Inner frame of a robot's powered door; 2,000 a year. It joins a plastic skin to two swinging arms and a guide link, and the lock catches it.

Zero is the arms' pivot axis at the lower pivot's face; x right, y rearward, z up.

- Arm pivots, M4, 12 mm collars: one presses from below at z 0, one from above at 233.75.
- Link pivot, M4: x 100, y 8, from above at 233.75.
- Skin bosses, 7.5 mm across, for 4.2 mm tapping screws: faces at y 20, x −132 and 112, z 30 and 203.75. The skin needs height adjustment. Its inside lies at y −16 at x −10, curving back to 7 at x −163 and 143.
- Seals, 14 wide, stuck on behind at x −156 and 136; they close on a jamb at y 29.5.
- Lock bolt, 10 × 8 (x, y), at x 154.5, y 43; end at z 217, lifted 227. The closing door must lift it. The last 25 mm of travel head 18 degrees right of rearward. Prying: 100 N.

All these faces can come from one sheet: 2 mm 5052-H32, laser cut and bent. Aluminium keeps the weight on the arms low, and this grade takes tight bends.

The body is a channel 306 mm wide, just enough to back both seals. Its flanges reach 31 mm forward, with outer faces 233.75 mm apart for the pivots, and clinch nuts take the screws. The flanges' front corners are cut back to follow the skin. Four upright slots, 8 × 5 mm, let the skin be set for height.

A 40 mm high hook runs rearward from the right edge, splayed 18 degrees so that it follows the door's last travel. Its tip slopes at 29 degrees, 10 mm down over 18, and lifts the bolt without power. The bolt then drops 7 mm into a notch 12 mm wide, with about 1.5 mm of play each way. Prying with 100 N bends the hook: the bolt bears 14 mm to the right of the body's edge, so 1,400 N mm act on a section of 40 × 2 mm, or 53 MPa. Even if only the upper half carried it, 105 MPa would stay below the sheet's yield of 160. The bolt stands 18 degrees askew in the notch, so it touches an edge 7 mm long, not the full 2 mm, and may dent it slightly.

CAD program (OpenSCAD, mm):

```openscad
// Lower door carrier. The arms' pivot axis, zero in the brief, stands at x 10, y -194 here; z is the same.

$fn = 96;
eps = 0.01;

SIDES = [-1, 1];
CLINCH_HOLE = 5.4;
FLANGE_T = 1;

SHELF_Z = 682;
ARM_END = [10, -194];
LINK_SHIFT = [100, 8];
LINK_END = ARM_END + LINK_SHIFT;
ARM_T = 6;
LOW_ARM_Z = 409;
TOP_ARM_Z = SHELF_Z - 25;
SHORT_COLLAR = 3;
TOP_COLLAR = 1.5;
TOP_FLOAT = 1.75;  // the lower arm carries the door; the upper one floats by more than welding and bending stray
low = LOW_ARM_Z + ARM_T + FLANGE_T + SHORT_COLLAR;
high = TOP_ARM_Z - FLANGE_T - TOP_FLOAT - TOP_COLLAR;
height = high - low;
PANEL_Y = -172;
PANEL_T = 2;
PANEL_HALF = 153;
DOOR_SCREWS = [for (s = SIDES, z = [30, height - 30]) [s * 122, z]];
LATCH_AT = [164.5, -151];
BOLT = [10, 8];
HOOK_DROP = 39;
HOOK_H = 40;
HOOK_TIP = 27;  // measured from the bolt
HOOK_PLAY = 2;
HOOK_RAMP = [18, 10];
HOOK_SPLAY = 18;  // the hook points the way the door comes in over its last 25 mm

front = ARM_END.y - 9;
way = 90 - HOOK_SPLAY;
hook_z = SHELF_Z - HOOK_DROP - low;

function dir(a) = [cos(a), sin(a)];

// The hook's outer face, from the bolt to the tip
hook_at = LATCH_AT + dir(way - 90) * PANEL_T / 2;
root = hook_at + dir(way) * (PANEL_Y - PANEL_T - hook_at.y) / sin(way);
tip = hook_at + dir(way) * (HOOK_TIP + 1);  // trimmed by hook_side()

// The section of a sheet that lies to the left of a path with left turns, bent at an inner radius of one thickness.
module folded(path, t, steps = 24) {
    last = len(path) - 1;
    ways = [for (i = [0 : last - 1]) let (d = path[i + 1] - path[i]) atan2(d.y, d.x)];
    centres = [for (i = [1 : last - 1])
        path[i] + 2 * t * (dir(ways[i - 1] + 90) - tan((ways[i] - ways[i - 1]) / 2) * dir(ways[i - 1]))];
    function bends(r) = [for (i = [0 : last - 2], k = [0 : steps])
        centres[i] + r * dir(ways[i] + (ways[i + 1] - ways[i]) * k / steps - 90)];
    near = concat([path[0]], bends(2 * t), [path[last]]);
    far = concat([path[0] + t * dir(ways[0] + 90)], bends(t), [path[last] + t * dir(ways[last - 1] + 90)]);
    polygon(concat(near, [for (i = [len(far) - 1 : -1 : 0]) far[i]]));
}

module panel() {
    translate([-PANEL_HALF, 0, 0])
        rotate([90, 0, 90])
            linear_extrude(2 * PANEL_HALF)
                folded([[front, 0], [PANEL_Y, 0], [PANEL_Y, height], [front, height]], PANEL_T);
}

// What the flanges lose at the right-hand end
module flange_corner() {
    translate([0, 0, -eps])
        linear_extrude(height + 2 * eps)
            polygon([
                [90 - 5 * eps, front - eps],
                [125, front + 7],
                [PANEL_HALF + 7 * eps, front + 19 + 3 * eps],
                [PANEL_HALF + 7 * eps, front - eps]
            ]);
}

// The hook seen from outside: x runs from the bolt to the tip, y is up
module hook_side() {
    difference() {
        intersection() {
            offset(r = 2) offset(delta = -2)
                polygon([
                    [HOOK_TIP, -HOOK_H],
                    [HOOK_TIP, -HOOK_RAMP[1]],
                    [HOOK_TIP - 4 * HOOK_RAMP[0], 3 * HOOK_RAMP[1]],
                    [HOOK_TIP - 4 * HOOK_RAMP[0], -HOOK_H]
                ]);
            translate([-60, -60]) square([100, 60]);
        }
        // notch for the bolt
        offset(r = 1) square([BOLT[1] + 2 * HOOK_PLAY - 2, 18 - 2], center = true);
    }
}

module hook() {
    intersection() {
        translate([0, 0, hook_z - HOOK_H - 1])
            linear_extrude(HOOK_H + 2)
                folded([[PANEL_HALF - 5, PANEL_Y - PANEL_T], root, tip], PANEL_T);
        translate([hook_at.x, hook_at.y, hook_z])
            rotate([90, 0, way])
                translate([0, 0, -20])
                    linear_extrude(20 + 1)
                        hook_side();
    }
}

module door_slot() {
    rotate([90, 0, 0])
        linear_extrude(PANEL_T + 2 * eps)
            hull()
                for (s = SIDES) translate([0, s * (8 - 5) / 2]) circle(d = 5);
}

difference() {
    union() {
        difference() {
            panel();
            flange_corner();
            mirror([1, 0, 0]) flange_corner();
        }
        hook();
    }

    translate([ARM_END.x, ARM_END.y, -eps])
        cylinder(d = CLINCH_HOLE, h = height + 2 * eps);
    translate([LINK_END.x, LINK_END.y, height - PANEL_T - eps])
        cylinder(d = CLINCH_HOLE, h = PANEL_T + 2 * eps);

    // slots, to set the gaps
    for (p = DOOR_SCREWS)
        translate([p[0], PANEL_Y + eps, p[1]]) door_slot();
}
```
